Two of these pieces let a drone take charge from the sprung pins of its dock. Each passes 1.8 A at 25.2 V from a pin below to a soldered lead above.

- It sits in a 3.2 mm hole through a 3 mm insulating carrier, and is bonded there.
- Under the carrier is a 2 mm plate. The contact hangs in an opening of it, with 3.8 mm from the contact's axis to the nearest edge. It must not touch that edge or stand below the plate.
- A pin pushes up with about 5 N at most, and may land slightly off centre.
- The lead is 1.6 mm over its insulation, and arrives from above.
- The touching face must stay clean through daily docking indoors.
- Quantity: 600 a year.

Brass C360 turns quickly, solders well and takes gold plating, which keeps the touching face from tarnishing.

The head is 5 mm across. That leaves 1.3 mm to the plate's opening, and a flat of 4.2 mm for a pin that lands off centre. It is 2 mm thick, so its face is flush with the underside of the plate. Its shoulder bears on the carrier and takes the 5 N push, not the adhesive.

The 3 mm shank passes through the carrier and stands 3 mm above it. A solder cup, 1.5 mm wide and 3 mm deep, takes the stripped lead from the top. Around the cup 5.3 mm² of brass remains, so 1.8 A is only 0.34 A/mm². Chamfers at both ends ease fitting and remove sharp edges.

CAD program (OpenSCAD, mm):

```openscad
// Charging contact.

$fn = 96;

deck_t = 2;
contact_head = 5;
contact_shank = 3;
contact_tail = 3;
carrier_t = 3;

// The round piece, from the (radius, z) points of its half section.
module turned(profile) {
    rotate_extrude()
        polygon(profile);
}

contact_top = carrier_t + contact_tail;
contact_outside = [
    [contact_head / 2 - 0.4, -deck_t],
    [contact_head / 2, 0.4 - deck_t],
    [contact_head / 2, 0],
    [contact_shank / 2, 0],
    [contact_shank / 2, contact_top - 0.3],
    [contact_shank / 2 - 0.3, contact_top]
];
solder_cup_d = 1.5;

module contact() {
    turned(concat(
        [[0, -deck_t]],
        contact_outside,
        [
            [solder_cup_d / 2, contact_top],
            [solder_cup_d / 2, carrier_t],
            [0, carrier_t - 0.45]
        ]
    ));
}

contact();
```
